A robot's wrist must show its state in blue light to people on every side. This part lets the light out and closes the gap under the top disc.

Heights count from the plastic deck it is glued to, radii from the wrist's axis. Lamps sit to both sides of 30°, 150° and 270° on a board of 30 mm radius. Between these groups, centred on 90°, 210° and 330°, the deck carries three posts, each 45° wide, from 35 to 37 mm radius and 4.7 mm high. The disc's underside lies at 5 mm. When pressed home it may come down onto the posts, but must not touch this part. Its lip and latches reach out to 32.8 mm radius. A foam seal, 2 mm thick and from 32.9 to 34.8 mm radius, must be squeezed to 1.3 mm under the disc. Allow 0.1 mm for glue. Splash and dust; 600 a year.

Three separate windows would leave six joints to seal. One continuous ring with three windows on its outside closes the gap in a single glued piece.

It is injection moulded in blue-tinted polycarbonate, which passes the light and stands knocks. The round sides have draft so that it leaves the mould. So have the windows' six ends, which would otherwise stand straight along the mould's opening and scrape on it: each leans in by 0.1 mm over its 4.4 mm height, about 1.3°.

The ring runs from 32.85 to 34.85 mm radius, so the lip and latches pass inside it and the posts stand outside. Its top is 3.6 mm high: with 0.1 mm of glue that leaves the 1.3 mm the foam needs.

The windows reach out to 37 mm, flush with the posts. At its foot each spans 74.5° of the 75° between posts, which leaves about 0.16 mm at either end, and 0.26 mm at the top. They are 4.4 mm high, so they stop 0.5 mm below the disc. The disc lands on the posts after 0.3 mm and never presses on the windows.

CAD program (build123d, mm):

```python
"""Light ring. z = 0 is its underside, which lies on the glue, 0.1 mm above the deck."""

from functools import cache
from build123d import *

BAND_R = 37
BAND_H = 5
BAND_WALL = 2
LIGHT_WALL = 2
LIGHTS_AT, LIGHT_ARC = (30, 150, 270), 75
TOP_FOAM_GAP = 1.3
WINDOW_ROOM = 0.5
GLUE_LINE = 0.1  # between the deck and the light ring
END_DRAFT = 1.3  # degrees, on the windows' ends


def arcs(angles, arc, r0, r1, z0, z1, lean=0.1):
    """Pieces of a low round wall, with draft on the round sides and on the ends. The arc is that of the foot."""
    with BuildPart() as wall:
        with BuildSketch(Plane.XZ.rotated((0, 0, -arc / 2 - 1))):  # a degree over at each end, for the leaning cuts
            Polygon((r0, z0), (r1, z0), (r1 - lean, z1), (r0 + lean, z1), align=None)
        revolve(axis=Axis.Z, revolution_arc=arc + 2)
        with Locations(*[Pos(0, 0, z0) * Rot(0, 0, turn) * Rot(END_DRAFT, 0, 0) for turn in (arc / 2, 180 - arc / 2)]):
            Box(3 * r1, 2, 3 * z1, align=(Align.CENTER, Align.MIN, Align.CENTER), mode=Mode.SUBTRACT)
    return [Rot(0, 0, angle) * wall.part for angle in angles]


@cache
def make_light_ring():
    r, ledge = BAND_R - BAND_WALL - 0.15, BAND_H - GLUE_LINE - TOP_FOAM_GAP
    with BuildPart() as light:  # behind the windows it is lower, for the top disc's gasket
        with BuildSketch(Plane.XZ):
            Polygon((r - LIGHT_WALL, 0), (r, 0), (r - 0.1, ledge), (r - LIGHT_WALL + 0.1, ledge), align=None)
        revolve(axis=Axis.Z)
        add(arcs(LIGHTS_AT, LIGHT_ARC - 0.5, r - 1, r + 1, 0, ledge))
        add(arcs(LIGHTS_AT, LIGHT_ARC - 0.5, BAND_R - BAND_WALL, BAND_R, 0, BAND_H - GLUE_LINE - WINDOW_ROOM))
    return light.part


result = make_light_ring()
```
